An amphibious crawler lacks lift below its belly tray. Design a float that adds at least 1.8 L, some of it under the tail, where the tether hangs.

Datum: tray's underside, centreline, front pair of tray nuts; y aft, in mm.
- Tray: 80 wide, sides upright, ends at y = 289. M4 nuts at (±25, 0) and (±25, 260).
- Deck's flanges, just outside the tray's sides, out to x = ±42: lower edge 31 up as far as y = 252, then sloping down to 13 up at y = 287 to 300.
- Drums each side: axis at x = ±146, 18 above the datum, radius 79 over their flights, back to y = 284.
- A skid at y 292 to 332 reaches down to the datum. A cross beam above it, y 303 to 317, is wider than the tray; its underside is 14 up.
- Tail bracket: y 317 to 374, underside 36 up.
- Flat ground is 61 below the datum; keep at least 20 clear, including a 0.9 sheet shoe bonded underneath.
- It rides over silt bars both ways. Depth 5 m. 60 a year.

Lift must come from every free corner between the drums, so the float is a shaped block and not a box. Rigid closed-cell PVC foam of 60 kg/m³ is routed from a slab; about 2 L of it weighs 0.12 kg and cannot flood.

The block is 120 mm wide, which leaves 7 mm to the flights, and 455 mm long. It reaches 35 mm below the tray. With the shoe, 25 mm of ground clearance remains, and 22.9 mm under the screws' heads. Cheeks rise 24 mm beside the tray and leave it 0.3 mm of play a side.

A notch from y = 255 to 333 lets the flanges' low ends, beam and skid through. Behind it the block rises again under the tail, where its lift has the longest lever.

The underside slopes up at 30 degrees in front and 15 behind, to ride over silt. Four 8.2 mm holes take bonded spacer sleeves, so the screws clamp metal and not foam.

The part in CadQuery (millimetres):

```python
"""Keel float. The origin lies 60 aft of the brief's datum and 54 above it."""

from math import radians, tan
import cadquery as cq

INNER_HALF = 40  # of all that lies between the deck's flanges
KEEL = -54
HULL_HALF, HULL_TOP, HULL_BOTTOM, SHOE_T, HULL_SPACER_D = 60, -30, -89, 0.91, 8  # the keel float, between the drums' flights
HULL_FRONT, HULL_HEEL, HULL_REAR, HULL_RAMPS, HULL_NOTCH = -140, 225, 320, (30, 15), (195, 273)  # the notch clears the flanges' low ends, rear beam and skid
BOND = 0.2
HULL_SCREWS = [(x, y) for x in (-25, 25) for y in (-60, 200)]


def keel_line():
    """The keel float's underside from the side: a ramp up to the tray, a flat, and a ramp up to the stern."""
    bow, stern = (radians(a) for a in HULL_RAMPS)
    tip = KEEL - 0.3
    return [
        (HULL_FRONT, tip), (HULL_FRONT + (tip - HULL_BOTTOM) / tan(bow), HULL_BOTTOM),
        (HULL_HEEL, HULL_BOTTOM), (HULL_REAR, HULL_BOTTOM + (HULL_REAR - HULL_HEEL) * tan(stern))]


def make_hull_plan():
    """The float's outline from above, as a prism over its full height."""
    half = [(INNER_HALF + 4, HULL_FRONT - 1), (HULL_HALF, HULL_FRONT + 35), (HULL_HALF, HULL_REAR - 16), (INNER_HALF + 4, HULL_REAR + 1)]
    height = HULL_TOP - HULL_BOTTOM
    ends = (
        cq.Workplane("XY")
        .box(2 * HULL_HALF, HULL_REAR - HULL_FRONT - 5, height, centered=(True, False, False))
        .translate((0, HULL_FRONT + 5, HULL_BOTTOM))
    )
    return (
        cq.Workplane("XY", origin=(0, 0, HULL_BOTTOM))
        .polyline([*half, *[(-x, y) for x, y in reversed(half)]]).close()
        .extrude(height)
        .edges("|Z and (>X or <X)").fillet(20)
        .intersect(ends)
    )


def make_keel_float():  # closed-cell foam under and beside the tray; it reaches aft to bear tail and tether, and comes off when the drums are set closer together
    start, end = HULL_NOTCH
    tray = (
        cq.Workplane("XY")
        .box(2 * (INNER_HALF + 0.3), start - HULL_FRONT, HULL_TOP - KEEL, centered=(True, False, False))
        .translate((0, HULL_FRONT, KEEL))
    )
    return (
        cq.Workplane("YZ")
        .polyline([*keel_line(), (HULL_REAR, HULL_TOP), (end, HULL_TOP), (end, KEEL), (start, KEEL), (start, HULL_TOP), (HULL_FRONT, HULL_TOP)]).close()
        .extrude(HULL_HALF, both=True)
        .faces("<Z").edges("|X").fillet(SHOE_T)
        .intersect(make_hull_plan())
        .cut(tray)
        .copyWorkplane(cq.Workplane("XY"))
        .pushPoints(HULL_SCREWS)
        .hole(HULL_SPACER_D + BOND)
    )


result = make_keel_float()
```
